A moulded oil tank stands on a truck's floor against an upright steel plate. Something must keep it there when the truck brakes.

Datum: plate face y = 0, tank top z = 0, x across the truck.

- The tank reaches 195 mm out from the plate. It varies in size and swells a little, so it is held through foam pads 60 × 30 mm, 10 mm thick when free and 7 mm when squeezed: one on top, one on the far side 48 mm below the top.
- The plate offers two M6 threads at x = 415, z = 30 and 55.
- On the tank's top, a filter flange reaches to x = 395 and a filler cap begins at x = 450.
- Full, the tank weighs about 20 kg; braking is hardest with the truck empty, 3 m/s², so 60 N.
- It must come off from above with a hexagon key.
- Oil mist; 120 a year.

Sixty newtons needs only a strap. I laser cut a 32 mm wide strip of 3.04 mm S235 and bend it twice, to run up the plate, out over the tank and down its far side. It lies at x = 399 to 431, between filter and filler cap, and is just wide enough to back the 30 mm pads.

Its inner faces stand 7 mm off the tank's top and far side, which squeezes the foam by 3 mm. The pads take up the moulding's scatter, so the strap needs no adjustment. The far leg is 87 mm long and covers its pad fully.

Braking pushes at that pad, 78 mm below the lower screw: 60 × 78 = 4,680 N mm, or 120 MPa through the screw hole, about half the yield point of S235. The bends have a 4 mm inside radius. Two 6.6 mm holes take the M6 screws. It is tumbled and zinc plated against rust.

The part in build123d (millimetres):

```python
"""Tank clamp.

Drawn from the truck's origin: the plate's face lies at y = 650, with the tank on its -y side, and the tank's top at z = 580.
"""

import math
from functools import cache
from build123d import *

T3 = 3.04
CLEAR = {3: 3.4, 4: 4.5, 5: 5.5, 6: 6.6, 8: 9, 10: 11, 12: 13.5}  # clearance holes; tapped holes stand at their major diameter
BULK_Y = 650
TANK_GAP = 7
TANK_Y = 455
TANK_TOP = 580
UP = (0, 0, 1)
AFT = (0, -1, 0)
CUT = Mode.SUBTRACT


def at(x, y, z, way=UP):
    """A place whose own z points that way; its own y is up, or along +y if that way is up."""
    way = Vector(way).normalized()
    return Location(Plane((x, y, z), x_dir=(1, 0, 0) if abs(way.Z) > 0.999 else Vector(UP).cross(way), z_dir=way))


CLAMP_X = 415
CLAMP_SCREWS = [at(CLAMP_X, BULK_Y - T3, TANK_TOP + z, AFT) for z in (30, 55)]


def side(x):
    """Sketch plane of a plate that stands along the truck and grows toward +x."""
    return Plane.YZ.offset(x)


def outline(plane, points):
    """A closed outline through (u, v), or (u, v, r) where the corner is rounded."""
    spots, turns = [Vector(p[:2]) for p in points], []
    for k, (point, spot) in enumerate(zip(points, spots)):
        back, forth = (spots[k - 1] - spot).normalized(), (spots[(k + 1) % len(spots)] - spot).normalized()
        radius, half = point[2] if len(point) > 2 else 0, math.radians(back.get_angle(forth)) / 2
        reach = radius / math.tan(half)
        turns.append((spot + back * reach, spot + (back + forth).normalized() * (radius / math.sin(half) - radius), spot + forth * reach) if radius else (spot,))
    with BuildSketch(plane) as sketch:
        with BuildLine():
            for before, turn in zip(turns[-1:] + turns, turns):
                if (turn[0] - before[-1]).length > 1e-6:
                    Line(before[-1], turn[0])
                if len(turn) == 3:
                    ThreePointArc(*turn)
        make_face()
    return sketch.sketch


def bent(plane, path, thickness, radius):
    """The section of a bent strip: its left face runs along the path, and each bend has that inside radius."""
    spots = [Vector(p) for p in path]
    ways = [(b - a).normalized() for a, b in zip(spots, spots[1:])]
    near, far = [], []
    for k, spot in enumerate(spots):
        before, after = ways[max(k - 1, 0)], ways[min(k, len(ways) - 1)]
        turn, mean = before.cross(after).Z, before + after
        other = spot + Vector(mean.Y, -mean.X) * (thickness / (1 + before.dot(after)))
        radii = (0, 0) if abs(turn) < 1e-9 else (radius, radius + thickness) if turn > 0 else (radius + thickness, radius)
        near.append((spot.X, spot.Y, radii[0]))
        far.append((other.X, other.Y, radii[1]))
    return outline(plane, near + far[::-1])


def rounds(diameter, z0, z1, places=((0, 0),), mode=Mode.ADD):
    """A cylinder from z0 to z1 along each place's own z."""
    with Locations(*[(p if isinstance(p, Location) else Pos(*p)) * Pos(0, 0, (z0 + z1) / 2) for p in places]):
        Cylinder(diameter / 2, abs(z1 - z0), mode=mode)


def holes(diameter, places, reach=60):
    """Through holes along each place's own z."""
    rounds(diameter, -reach, reach, places, CUT)


@cache
def make_tank_clamp():
    rear, top = TANK_Y - TANK_GAP, TANK_TOP + TANK_GAP
    with BuildPart() as plate:
        path = [(rear, TANK_TOP - 80), (rear, top), (BULK_Y, top), (BULK_Y, TANK_TOP + 70)]
        extrude(bent(side(CLAMP_X - 16), path[::-1], T3, 4), 32)
        holes(CLEAR[6], CLAMP_SCREWS)
    return plate.part


result = make_tank_clamp()
```
